On each side of a garden swing's stand, the front and rear legs lean apart and would slide outward under load. This member ties them together. It is held by one M6 bolt to each leg, 640.3 mm apart on a level line, on the outer side of 32 mm round legs that lean 25 degrees from upright. The sitters' weight pulls it with up to 650 N. It should lie close against the legs, so that it does not catch passers-by. It stays outdoors in the rain, and 60,000 are needed a year.

The pull is small: 650 N on the 67 mm² of a 19 x 1.2 mm S235 tube is 10 MPa. A tube also stays straight when it is knocked or pushed endwise.

Both ends are pressed flat, which gives the bolts a seat without welded lugs. Each flat is 2.4 mm thick and about 29 mm wide, and the metal beside the 6.6 mm hole sees 12 MPa. The hole is 14 mm from the tip. The flat runs on 36 mm past the bolt, while the leaning leg reaches at most about 25 mm, so the round part clears the leg although its axis lies close to the leg's face.

Pressing nearly closes the tube, so a 4 mm hole in its underside, 100 mm from one tip, lets liquid out. The piece is cut, pressed, trimmed round at its corners, drilled, deburred and powder coated.

The corners of both tips are rounded to a 10 mm radius, which keeps them within the leg's outline. Left square, the upper one would stand about 3 mm out past the leaning leg at shin height, where it could scratch or catch a passer-by.

The model, in CadQuery:

```python
"""Side brace, stood on end: z runs along it from one bolt hole to the other, and -y is its underside."""

from math import atan2, cos, pi, radians, sin
import cadquery as cq

LEG = (32, 1.2)
TOP = (32, 2)
SLIM = (19, 1.2)
M6_HOLE = 6.6
FLAT, FLAT_END = 50, 14  # a pressed end's length; its hole from the tip
TIP_R = 10  # rounds the tip's corners, which would stand out past the leaning leg
VENT, VENT_AT = 4, 100  # drain hole's diameter; its distance from the tip
KNEE_Z = 1020
SPLAY = 25
CRADLE_T = 1.5
SIDE_BRACE_AT = 435
FOOT_Z = 11
DOWN_LEG = cq.Vector(0, sin(radians(SPLAY)), -cos(radians(SPLAY)))
KNEE = cq.Vector(0, (LEG[0] + TOP[0]) / 2 + CRADLE_T, KNEE_Z)
FOOT = KNEE + DOWN_LEG * ((FOOT_Z - KNEE_Z) / DOWN_LEG.z)
SIDE_BOLT = FOOT - DOWN_LEG * SIDE_BRACE_AT
SIDE_BRACE_L = 2 * SIDE_BOLT.y


def transition(x, y, bulge, radius, run):
    """A ruled solid from a flat outline at FLAT to a circle, run further up.

    The outline has corners at (+-x, +-y); its short sides bow out by bulge.
    """
    def flat_point(px, py):
        return cq.Vector(px, py, FLAT)

    def round_point(angle):
        return cq.Vector(radius * cos(angle), radius * sin(angle), FLAT + run)

    def short_side(start, middle, end):
        if bulge:
            return cq.Edge.makeThreePointArc(start, middle, end)
        return cq.Edge.makeLine(start, end)

    flat_edges = [
        cq.Edge.makeLine(flat_point(x, 0), flat_point(x, y)),
        short_side(flat_point(x, y), flat_point(0, y + bulge), flat_point(-x, y)),
        cq.Edge.makeLine(flat_point(-x, y), flat_point(-x, -y)),
        short_side(flat_point(-x, -y), flat_point(0, -y - bulge), flat_point(x, -y)),
        cq.Edge.makeLine(flat_point(x, -y), flat_point(x, 0)),
    ]
    corner = atan2(y, x)
    angles = [0, corner, pi - corner, pi + corner, 2 * pi - corner, 2 * pi]
    round_edges = [
        cq.Edge.makeThreePointArc(round_point(a), round_point((a + b) / 2), round_point(b))
        for a, b in zip(angles, angles[1:])
    ]
    faces = [cq.Face.makeRuledSurface(a, b) for a, b in zip(flat_edges, round_edges)]
    faces += [
        cq.Face.makeFromWires(cq.Wire.assembleEdges(edges))
        for edges in (flat_edges, round_edges)
    ]
    return cq.Workplane(obj=cq.Solid.makeSolid(cq.Shell.makeShell(faces)))


def pressed_end(size):
    """A flat end, its tip at the origin, and its hollow transition to the round tube."""
    d, wall = size
    wide, run = pi * (d - wall) / 2 + wall, 1.2 * d
    half = wide / 2 - wall
    outline = (  # 0.1 mm larger than the flat, so that their faces cross and never just touch
        cq.Workplane("XY", origin=(0, 0, -0.1))
        .box(4 * wall, wide + 0.2, 2 * FLAT, centered=(True, True, False))
        .edges("|X")
        .fillet(TIP_R)
    )
    return (
        cq.Workplane("XY")
        .slot2D(wide, 2 * wall, 90)
        .extrude(FLAT)
        .intersect(outline)
        .union(transition(wall, half, wall, d / 2, run))
        .cut(transition(0.1 / 2, half, 0, d / 2 - wall, run))
    )


length = SIDE_BRACE_L
hole = M6_HOLE
d, wall = SLIM

bottom, top = -FLAT_END, length + FLAT_END
pressed = FLAT + 1.2 * d

tube = (
    cq.Workplane("XY", origin=(0, 0, bottom + pressed))
    .circle(d / 2)
    .circle(d / 2 - wall)
    .extrude(top - bottom - 2 * pressed)
)

end = pressed_end(SLIM)

bolt_holes = (
    cq.Workplane("YZ", origin=(-(wall + 1), 0, 0))
    .pushPoints([(0, 0), (0, length)])
    .circle(hole / 2)
    .extrude(2 * (wall + 1))
)

vent = (
    cq.Workplane("XZ", origin=(0, -(d / 2 - 1) + 3, top - VENT_AT))
    .circle(VENT / 2)
    .extrude(2 * 3)
)

result = (
    tube
    .union(end.translate((0, 0, bottom)))
    .union(end.rotate((0, 0, 0), (1, 0, 0), 180).translate((0, 0, top)))
    .cut(bolt_holes)
    .cut(vent)
)
```
